- Job: the foremost cross member of a forest machine's front frame. It meets trees and stumps before the bodywork does.
- Datum: the machine's centre line, at the front ends of two frame rails and at their mid-height.
- Rails: tubes 50 wide and 90 high, centred 275 to each side, which butt against the part from behind.
- Posts: two, 50 wide and 40 deep, stand on the part at 275 to each side. Their feet are level with the rails' top and their backs flush with the rails' ends.
- The bodywork above is 1,080 wide and must be covered. Closing plates of 5 mm go on the ends.
- Load: the machine's full drive force, 20 kN, against a tree at one end.
- Mud, stones and rain; ten a year.

The worst case is a tree at the very end. From the rail's outer face, 300 from the middle, to the end at 555 the lever is 255 mm, so 20 kN bends the part with 5.1 kNm.

I take the rails' own tube, 50 x 90 x 8 in S355, with its 90 side upright. It then matches the rails' height, and its top gives the posts their seat. Its corners are rounded to 8, so the posts' rear 8 stand over the groove between tube and rail: that groove is filled with weld and ground flush with the top before the posts go on. Bent rearward, it has a section modulus of 26.6 cm³, which gives about 192 MPa, roughly half the yield strength.

The tube is sawn square to 1,110. With the two closing plates it measures 1,120, so it stands 20 proud of the bodywork on each side. There are no holes: rails and posts are welded on, and the closed tube keeps mud out. Paint follows after welding.

CAD program (build123d, mm):

```python
"""Bumper.

The origin is the middle of the tube, 25 in front of the rails' ends; x runs to the machine's left, y rearward, z up.
"""

import math
from build123d import *

BEAM = (50, 90, 8)
BUMPER_HALF = 555
LEFT = (1, 0, 0)
REAR = (0, 1, 0)
UP = (0, 0, 1)


def mid(size, at=0):
    return at - size / 2, at + size / 2


def outline(*corners):
    """A polygon; a third number rounds that corner."""
    points, runs = [Vector(c[0], c[1]) for c in corners], []
    for k, (p, c) in enumerate(zip(points, corners)):
        back, on = (points[k - 1] - p).normalized(), (points[(k + 1) % len(points)] - p).normalized()
        r, half = c[2] if len(c) > 2 else 0, math.radians(back.get_angle(on)) / 2
        lead = r / math.tan(half)
        runs.append((p + back * lead, p + (back + on).normalized() * (r / math.sin(half) - r), p + on * lead) if r else (p, None, p))
    edges = []
    for (start, crown, end), following in zip(runs, runs[1:] + runs[:1]):
        if crown is not None:
            edges.append(Edge.make_three_point_arc(start, crown, end))
        if (following[0] - end).length > 1e-6:
            edges.append(Edge.make_line(end, following[0]))
    return Face(Wire(edges))


def rect(u, v, r=0):
    return outline((u[0], v[0], r), (u[1], v[0], r), (u[1], v[1], r), (u[0], v[1], r))


def prism(axis, along, sketch, mode=Mode.ADD):
    """Extrudes a sketch along an axis. It is drawn in (y, z) for X, (x, z) for Y and (x, y) for Z."""
    way, plane = {"X": (LEFT, Plane.YZ), "Y": (REAR, Plane.XZ), "Z": (UP, Plane.XY)}[axis]
    faces = [Pos(Vector(way) * along[0]) * (plane * f) for f in (sketch if isinstance(sketch, list) else [sketch])]
    extrude(faces, amount=along[1] - along[0], dir=way, mode=mode)


def tube(axis, along, section, at=(0, 0)):
    w, h, wall = section
    prism(axis, along, Face(rect(mid(w, at[0]), mid(h, at[1]), wall).outer_wire(), [rect(mid(w - 2 * wall, at[0]), mid(h - 2 * wall, at[1])).outer_wire()]))


with BuildPart() as p:
    tube("X", (-BUMPER_HALF, BUMPER_HALF), BEAM)

result = p.part
```
